The corner posts of a pallet magazine are angles of 4 mm sheet. One leg of each post stands on a sill; the other runs inward from it, with nothing beneath. Design the support for that free leg.

Take the sill's inner face as datum. It is upright, 60 mm high with its edges rounded to 6 mm, and level at its top with the post's foot. The free leg reaches 137 mm from it, at a right angle. Pallets move up and down 26 mm from the leg's inner side, so nothing may stand out on that side. On the outer side a strap, 50 mm wide and 4 mm thick, is welded along the leg's foot, its lower edge 1 mm above the foot. Below the strap the outer side is free.

If a truck knocks the post, the leg presses down with up to 7.5 kN, spread along its foot. All steel there is welded and painted. The yearly need is 120.

A bracket under the whole leg, deepest at the sill, follows the load. It is cut from 8 mm S235 plate, 137 mm long, 60 mm deep at the sill and tapering to 15 mm at the tip. The depth uses the sill's full face, which gives the longest weld: 48 mm on the flat between the rounded edges.

With 7.5 kN spread along it, the root bends with 7.5 kN x 68.5 mm = 514 N m. On 8 x 60 mm that is 107 MPa. At the sill only the 48 mm of flat surely holds; on 8 x 48 mm it is 167 MPa, still under the 235 MPa at which S235 yields, so the welds there must be as strong as the plate.

The plate is twice as thick as the post's sheet. Set flush with the leg's inner side, it leaves the pallets' path smooth and stands out 4 mm on the other side, flush with the strap. That leaves no ledge for a fillet; a seam in the 1 mm gap under the strap joins strap and leg to the plate.

Four straight edges and no holes make it a quick flat cut, and the same piece serves all four corners when turned over.

CAD program (CadQuery, mm):

```python
"""Post gusset. Carries the leg of a corner post that stands off the sill."""

import cadquery as cq

TUBE_80_W, TUBE_80_H = 80, 60  # a stock section
SILL_Y = 612
POST_HALF = 580
POST_LEG = 145
GUSSET_T = 8

GUSSET_L = SILL_Y - TUBE_80_W / 2 - POST_HALF + POST_LEG

gusset = (
    cq.Workplane("XY")
    .polyline([(0, 0), (0, -TUBE_80_H), (GUSSET_L, -15), (GUSSET_L, 0)])
    .close()
    .extrude(GUSSET_T)
)

result = gusset
```
